This part is the foot on each of the four legs of a free-standing solar tracker. It spreads the leg's load on grass or gravel and takes a ground stake.

The leg is an aluminium tube, 36 mm square with 8 mm chamfers, that comes down at 8° to the ground. The middle of its cut end is 50 mm above the ground; take that end as the datum. Its underside has two 3.8 mm holes for tapping screws, 40 and 59 mm back from the end.

The stake is up to 11.5 mm thick and enters the ground about 69 mm beyond the leg's end. Nothing may reach more than 92 mm beyond that end, or the tracker outgrows its permitted square of 1500 mm.

In wind the leg presses down with up to 550 N, or pulls up on the stake with up to 270 N. Expect rain, sun, mallet blows and −5 to 35 °C. We need 8,000 a year.

The foot must grip a sloping tube, stand flat and hold a stake. At 8,000 a year it is moulded in PA6-GF30, which is stiff and tough enough for the leg's load and stray mallet blows.

It is hollow from below, with 3 mm walls that thin to 2 mm beside the socket's mouth, so no thick place sinks or cools slowly. Its base is 119 mm long and 48 mm wide. Two cross ribs stiffen it, and a third rib ties the stake's boss to the front one.

A slide forms the socket, which is 70 mm deep. Small ribs inside it close on the leg's end and take up the draft. The foot lies in the mould with this socket level, so the ribs and the stake hole stand square to the socket and lean about 9° from upright in use.

Rain runs down the leg into the socket's mouth, and the socket's low end is shut, so without drains over 5 mm would stand there and freeze. Two 5 mm holes in the socket's floor let it out, 5 mm back from the leg's end and 14 mm to each side of the middle, where the leg's chamfers leave them open; less than 0.5 mm stays. A single hole would drain the far side only through the 0.7 mm gap beyond the leg's end, which dirt can shut.

Two screws pass up through 12 mm of plastic into the leg. The toe is only 17 mm high where the stake goes in.

CAD program (build123d, mm):

```python
"""Foot. Hollow from below; a side core forms the ribbed socket for the leg. Ribs and holes stand square to the socket.
The origin is on the ground, 1.8 mm beyond the middle of the leg's cut end and 49.8 mm below it; +X points away from the tracker, +Z up."""

from math import radians, tan
from build123d import *

CAST_BLEND, MOULD_BLEND = 1, 0.6  # inside corners of die castings and of mouldings
LEG_OFFSET = 52  # the legs stand as a pinwheel and fold past each other
LEG_PIVOT_X, LEG_PIVOT_Z = 70, 132.5
LEG_SLOPE = 8
LEG_SIZE = 36
LEG_END = 594
FOOT_AT, FOOT_TOE, FOOT_HEEL, FOOT_WIDTH, FOOT_WALL = 660, 90, -29, 48, 3
TOE_HEIGHT, FOOT_MOUTH, FOOT_WAIST, FOOT_ROOF, FOOT_SKIRT, SOCKET_DRAFT = 17, 524, 562, 24.5, 30, 1.1
FOOT_SCREWS = [(535, 0), (554, 0)]
FOOT_DRAINS = [(LEG_END - 5, -14), (LEG_END - 5, 14)]  # at the socket's low end, under the leg's chamfers
STAKE_AT, STAKE_D, FOOT_RIBS = 66, 12, (FOOT_HEEL + 2, 45)
SIDES = (1, -1)  # right, left
SIDE, FRONT = Plane.YZ, Plane.XZ
CUT, KEEP = Mode.SUBTRACT, Mode.INTERSECT
LEG = Pos(LEG_PIVOT_X, -LEG_OFFSET, LEG_PIVOT_Z) * Rot(0, LEG_SLOPE, 0)
FOOT = Pos(FOOT_AT, -LEG_OFFSET, 0)
CENTRE = [(0, 0)]


def outline(*corners):
    """A polygon; a third number rounds that corner."""
    with BuildSketch() as s:
        Polygon(*[c[:2] for c in corners], align=None)
        for c in corners:
            if len(c) > 2 and c[2] > 0:
                fillet(s.vertices().sort_by_distance((c[0], c[1], 0))[0], c[2])
    return s.sketch


def symmetric(*corners):
    """An outline from its right half."""
    return outline(*corners, *[(-c[0], *c[1:]) for c in reversed(corners)])


def pads(width, height, at=CENTRE, r=0):
    with BuildSketch() as s:
        with Locations(*at):
            RectangleRounded(width, height, r) if r else Rectangle(width, height)
    return s.sketch


def discs(d, at=CENTRE):
    with BuildSketch() as s:
        with Locations(*at):
            Circle(d / 2)
    return s.sketch


def strokes(width, lines):
    """Round-ended ribs or slots from point to point."""
    with BuildSketch() as s:
        for a, b in lines:
            SlotCenterPoint(((a[0] + b[0]) / 2, (a[1] + b[1]) / 2), b, width)
    return s.sketch


def combined(*sketches, less=()):
    with BuildSketch() as s:
        for one in sketches:
            add(one)
        for one in less:
            add(one, mode=CUT)
    return s.sketch


def pull(sketch, start, end, taper=0, mode=Mode.ADD, on=Plane.XY, nose=0):
    """Extrudes a sketch from start to end along the plane's normal; the taper is its draft toward the end, the nose a radius round that end."""
    solids = []
    for face in sketch.faces():
        with BuildPart() as feature:
            extrude(face, end - start, dir=(0, 0, 1))
            if taper:
                draft([wall for wall in feature.faces() if abs(wall.normal_at().Z) < 0.5], Plane.XY, taper if end > start else -taper)
            if nose:
                fillet(feature.faces().sort_by(Axis.Z)[-1 if end > start else 0].edges(), nose)
        solids.append(on.offset(start).location * feature.part)
    add(solids, mode=mode)


def creases(hollow):
    """The sharp edges of the piece being built: its inside corners, or its outside ones."""
    sides = {}
    for wall in faces():
        for rim in wall.edges():
            sides.setdefault(rim, []).append((wall.normal_at(rim @ 0.5), rim % 0.5))
    return [rim for rim, ((one, along), *others) in sides.items() for other, _ in others if one.cross(other).dot(along) * (-1 if hollow else 1) > 0.2]


def blend(r=CAST_BLEND, where=lambda middle: True, hollow=True):
    """Fillets the inside corners so far; on a core, which is subtracted later, the outside ones."""
    fillet([rim for rim in creases(hollow) if where(rim @ 0.5)], r)


def foot_body(inset):
    leg = FOOT.inverse() * LEG
    half = FOOT_WIDTH / 2 - inset
    with BuildPart() as p:
        pull(outline((-85, -half), (FOOT_TOE - inset, -half, half - 4), (FOOT_TOE - inset, half, half - 4), (-85, half)), 0, 90, SOCKET_DRAFT)
        pull(outline((100, TOE_HEIGHT - inset), (42 - inset * 0.7, TOE_HEIGHT - inset, 24 + inset), (11 - inset * 1.1, 100), (100, 100)), -30, 30, mode=CUT, on=FRONT)
        crown = symmetric((40, -90), (40, FOOT_ROOF - 26.5 - inset * 1.4), (13.5 - inset * 0.4, FOOT_ROOF - inset))
        pull(crown, -10, 200, mode=KEEP, on=Plane(leg * Pos(FOOT_MOUTH, 0, 0) * Rot(0, 2 * SOCKET_DRAFT, 0) * SIDE.location))
        pull(pads(90, 200), FOOT_MOUTH - inset, 700, mode=KEEP, on=Plane(leg * SIDE.location))
    return p.part


def foot_socket():
    """The ribbed room for the leg's end. It leans by its draft, so that the leg lies flat; the ribs have half of that draft."""
    half, depth = LEG_SIZE / 2, LEG_END - FOOT_MOUTH + 1
    lean = depth * tan(radians(SOCKET_DRAFT))
    ribs = combined(pads(6, 1.2, [(s * (half + lean / 2 + 3.05), z + lean) for s in SIDES for z in (-8, 8)]), pads(1.2, 6, [(s * 6, half + 1.5 * lean + 3.05) for s in SIDES]))
    end = Plane(FOOT.inverse() * LEG * Pos(LEG_END, 0, -half) * Rot(0, SOCKET_DRAFT, 0) * Pos(0, 0, half - lean) * SIDE.location)
    with BuildPart() as p:
        pull(symmetric((21.2, -half), (20.6, 13.5), (12, 22)), -depth, 0.7, SOCKET_DRAFT, on=end)
        pull(ribs, -depth, 0.7, -SOCKET_DRAFT / 2, CUT, end)
        blend(MOULD_BLEND, lambda middle: middle.X > FOOT_HEEL - 25, hollow=False)
    return p.part


leg, square = FOOT.inverse() * LEG, Plane(Rot(0, LEG_SLOPE + SOCKET_DRAFT, 0))
half = LEG_SIZE / 2
with BuildPart() as room:
    add(foot_body(FOOT_WALL))
    pull(outline((500, -half - FOOT_WALL), (LEG_END + 2.8, -half - FOOT_WALL), (LEG_END + 5.5, 40), (500, 40)), -30, 30, mode=CUT, on=Plane(leg * FRONT.location))
    pull(pads(2.4, 60, [(x, 0) for x in FOOT_RIBS]), 36, -6, 0.7, CUT, square)
    pull(strokes(2.4, [((FOOT_RIBS[1] + 0.8, 0), (STAKE_AT, 0))]), 34, -6, 0.7, CUT, square)
    pull(discs(STAKE_D + 6.5, [(STAKE_AT, 0)]), TOE_HEIGHT + 12, 0, 1, CUT, square)
    pull(discs(14, FOOT_SCREWS), -half - 2, -FOOT_SKIRT, 10, CUT, Plane(leg))
with BuildPart() as p:
    add(foot_body(0))
    add(room.part, mode=CUT)
    skirt = [(leg * Pos(x, 0, -FOOT_SKIRT)).position for x in (500, FOOT_WAIST)]
    pull(outline(*[(v.X, v.Z) for v in skirt], (FOOT_HEEL, 0), (-100, 0)), -30, 30, mode=CUT, on=FRONT)
    blend(MOULD_BLEND)
    add(foot_socket(), mode=CUT)
    pull(discs(5.8, FOOT_SCREWS), -FOOT_SKIRT - 1, 1 - half, 1.5, CUT, Plane(leg))
    pull(discs(5.2, FOOT_DRAINS), -half - FOOT_WALL - 1, 1 - half, 1.5, CUT, Plane(leg))  # 5 at the socket's floor
    pull(discs(STAKE_D + 0.6, [(STAKE_AT, 0)]), TOE_HEIGHT + 12, 0, 1, CUT, square)

result = p.part
```
